**Bracket for the moving end of a drag chain**

- It rides on a gantry beam that travels along y at up to 600 mm/s.
- Datum: the front one of two M4 threads in the upright edge of a level 8 mm plate, taken at the outer face of the 1.5 mm sheet cover that lies over the edge and is held by the same screws; x points out from that face, z up. The second thread is at y = 89, same height.
- The chain's end piece is 50 wide and 44 long. It stands on a level surface at z = -74, centred at x = 48, from y = 53 to 97.
- Its two M3 screws come from above at y = 85, x = 38 and 58.
- A hood wall limits the room to x = 90.
- Load: 20 N down from chain and hoses, and 30 N back and forth along y.
- Indoors, some glue mist.
- One per machine, 200 a year.

The chain sits below and outboard of the threads, so the part is an L: a flat head on the two screws, a leg down, and a foot folded outward. One 3 mm steel blank with one bend makes it.

The head is 34 mm high and spans both threads, with 4.5 mm holes. The leg drops only at the chain's end of it and is 44 mm wide along y. That puts its width in line with the pull: 30 N x 74 mm / 968 mm³ is 2.3 MPa. The pull acts 46.5 mm out from the leg, so it also twists it: 30 x 46.5 / 132 mm³ = 10.6 MPa, still little for steel.

The foot is 44 mm long, like the chain's end piece, and reaches x = 73, under its outer edge. At the leg, the 20 N load bends it the weak way: 20 x 46.5 / 66 mm³ = 14 MPa.

The chain's screws go into M3 threads tapped in the foot. Its 3 mm thickness gives six turns, so no nuts are needed underneath. It is powder coated black.

The model, in build123d:

```python
"""Chain arm. Hangs from two screws on the gantry beam and carries the drag chain's moving end.

Drawn where it stands in the machine: the brief's datum is at (752, 969, 1022), and the axes point the same way.
"""

from build123d import *

SKIN = 1.5
BRACKET_T = 3
TABLE_Z = 750
TABLE_T = 15
FRAME_TOP = TABLE_Z - TABLE_T
DECK_Z = FRAME_TOP + SKIN
WALL_TOP = 955
PROFILE = 45
SLOT_Z = 15
BLOCK_W = 53
BLOCK_L = 55
AXLE_Y = BLOCK_L / 2
AXLE_Z = 33
CARRIAGE_TOP = 67
ADAPTER_T = 8
MOTOR_PLATE_T = 8
MOTOR_PLATE_W = 62
COVER_SCREWS_Y = {-1: (-89, -38), 1: (-89, 0)}
X_LENGTH = 1520
BEAM_Y = 987
BEAM_START = -828
BEAM_Z, BEAM_BACK = WALL_TOP + CARRIAGE_TOP + ADAPTER_T + PROFILE / 2, BEAM_Y + SLOT_Z
CHAIN_W = 50
CHAIN_R = 105
CHAIN_END_L = 44
CHAIN_END_HOLES = [(32, -10), (32, 10)]
Y_CHAIN_X = 800
ARM_X, ARM_Y = BEAM_START + X_LENGTH + AXLE_Y + MOTOR_PLATE_W / 2 + SKIN, (BEAM_BACK + 20, BEAM_BACK + 20 + CHAIN_END_L)
ARM_SCREWS = [(BEAM_BACK - AXLE_Z - y, BEAM_Z - (BLOCK_W + MOTOR_PLATE_T) / 2) for y in COVER_SCREWS_Y[1]]
ARM_Z = DECK_Z + SKIN + 2 * CHAIN_R
CLEAR = {3: 3.4, 4: 4.5, 5: 5.5, 6: 6.6, 8: 9}
RIGHT = (1, 0, 0)
DOWN = (0, 0, -1)
CUT = Mode.SUBTRACT


def facing(point, way):
    return Location(Plane(point, z_dir=way))


def span(x, y, radius=0, mode=Mode.ADD):
    """A rectangle of the open sketch, between two x and two y."""
    with Locations((sum(x) / 2, sum(y) / 2)):
        if radius:
            RectangleRounded(abs(x[1] - x[0]), abs(y[1] - y[0]), radius, mode=mode)
        else:
            Rectangle(abs(x[1] - x[0]), abs(y[1] - y[0]), mode=mode)


def outline(points, mode=Mode.ADD):
    """A polygon of the open sketch, whichever way round its corners run."""
    turn = sum(a[0] * b[1] - a[1] * b[0] for a, b in zip(points, points[1:] + points[:1]))
    Polygon(*(points if turn > 0 else points[::-1]), align=None, mode=mode)


def boss(d, length, way, points, mode=Mode.ADD):
    with Locations(*[facing(point, way) for point in points]):
        Cylinder(d / 2, length, align=(Align.CENTER, Align.CENTER, Align.MIN), mode=mode)


def drill(d, depth, way, points):
    boss(d, depth, way, points, CUT)


def fold(plane, path, reach, t=SKIN):
    """A folded sheet. One face follows path, the metal lies to its left, and it runs over reach along the plane's normal."""
    points = [Vector(*p) for p in path]
    ways = [(b - a).normalized() for a, b in zip(points, points[1:])]
    lefts = [Vector(-w.Y, w.X) for w in ways]
    others = [p + (a + b) * t / (1 + a.dot(b)) for p, a, b in zip(points, lefts[:1] + lefts, lefts + lefts[-1:])]
    with BuildSketch(plane.offset(min(reach))) as section:
        outline([(p.X, p.Y) for p in points + others[::-1]])
        for point, other, a, b in zip(points[1:], others[1:], ways, ways[1:]):
            outer, inner = (point, other) if a.cross(b).Z > 0 else (other, point)
            fillet(section.vertices().sort_by_distance(inner)[0], t)
            fillet(section.vertices().sort_by_distance(outer)[0], 2 * t)
    extrude(section.sketch, abs(reach[1] - reach[0]), dir=plane.z_dir)


with BuildPart() as arm:
    (y, z), foot = ARM_SCREWS[1], ARM_Z - BRACKET_T
    with BuildSketch(Plane.YZ.offset(ARM_X)):
        span((y - 10, ARM_Y[1]), (z - 24, z + 10), 3)
    extrude(amount=BRACKET_T)
    fold(Plane.XZ, [(ARM_X, z), (ARM_X, foot), (Y_CHAIN_X + CHAIN_W / 2, foot)], (-ARM_Y[0], -ARM_Y[1]), BRACKET_T)
    drill(CLEAR[4], BRACKET_T, RIGHT, [(ARM_X, y, z) for y, z in ARM_SCREWS])
    drill(3, BRACKET_T, DOWN, [(Y_CHAIN_X + x, ARM_Y[0] + y, ARM_Z) for y, x in CHAIN_END_HOLES])

result = arm.part
```
